The wheels of a delivery robot have solid rubber tyres, stretched over a plain aluminium rim with no lips of its own. Something must stop the tyre from walking off sideways, on both sides of each wheel.

1. Rim: 88 mm outside, 80 mm bore, 34 mm wide. The bore is free for at least 12 mm from each face.
2. Tyre: its foot is as wide as the rim. Beside the rim it leaves a round opening of 100.6 mm.
3. The wheel's windows reach out to a diameter of 76 mm and stay uncovered.
4. Side load: up to 86 N a wheel, when a laden robot slides against a kerb.
5. It is the bright trim of the wheel, in rain and road salt.
6. 1,600 a year.

The rim needs a lip that goes on after the tyre. I make it a separate ring with a flange of 100 x 3 mm, which stands 6 mm proud of the rim all round and fits the tyre's opening with 0.3 mm to spare.

A press fit holds it without screws. The spigot is 6 mm long and 80.1 mm across, for a bore of 80. Even in a rigid rim, 0.1 mm on 80 strains it by 0.125 %, or 86 MPa, which 6061-T6 bears. I estimate a grip of some 500 N, against 86.

The 76 mm bore ends where the windows do. Turning from tube takes less than half the metal of solid bar, though more than half of that still goes into chips, and it leaves a face that polishes well. Chamfers of 1 mm break the visible edges, and 0.5 mm leads the spigot in.

Bare polished 6061 would miss need 5, as it dulls and pits in road salt. So after polishing the ring is clear anodised, 15 µm thick and sealed, before it is pressed in. The layer adds some 0.015 mm to the spigot's diameter, so I have the spigot turned to 80.085 mm; it measures 80.1 when it goes in, and the 86 MPa stand.

The part in CadQuery (millimetres):

```python
"""Tyre ring. Pressed into the rim; two of them hold the tyre."""

import cadquery as cq

RIM_BORE = 80
RING_D, RING_BORE, RING_T, RING_SPIGOT = 100, 76, 3, 6
RING_PRESS = 0.1  # measured over the clear anodised layer

result = (
    cq.Workplane("XY")
    .circle(RING_D / 2)
    .circle(RING_BORE / 2)
    .extrude(RING_T)
    .faces(">Z")
    .edges()
    .chamfer(1)
)

spigot = (
    cq.Workplane("XY")
    .circle((RIM_BORE + RING_PRESS) / 2)
    .circle(RING_BORE / 2)
    .extrude(-RING_SPIGOT)
    .faces("<Z")
    .edges(cq.selectors.RadiusNthSelector(-1))
    .chamfer(0.5)
)

result = result.union(spigot)
```
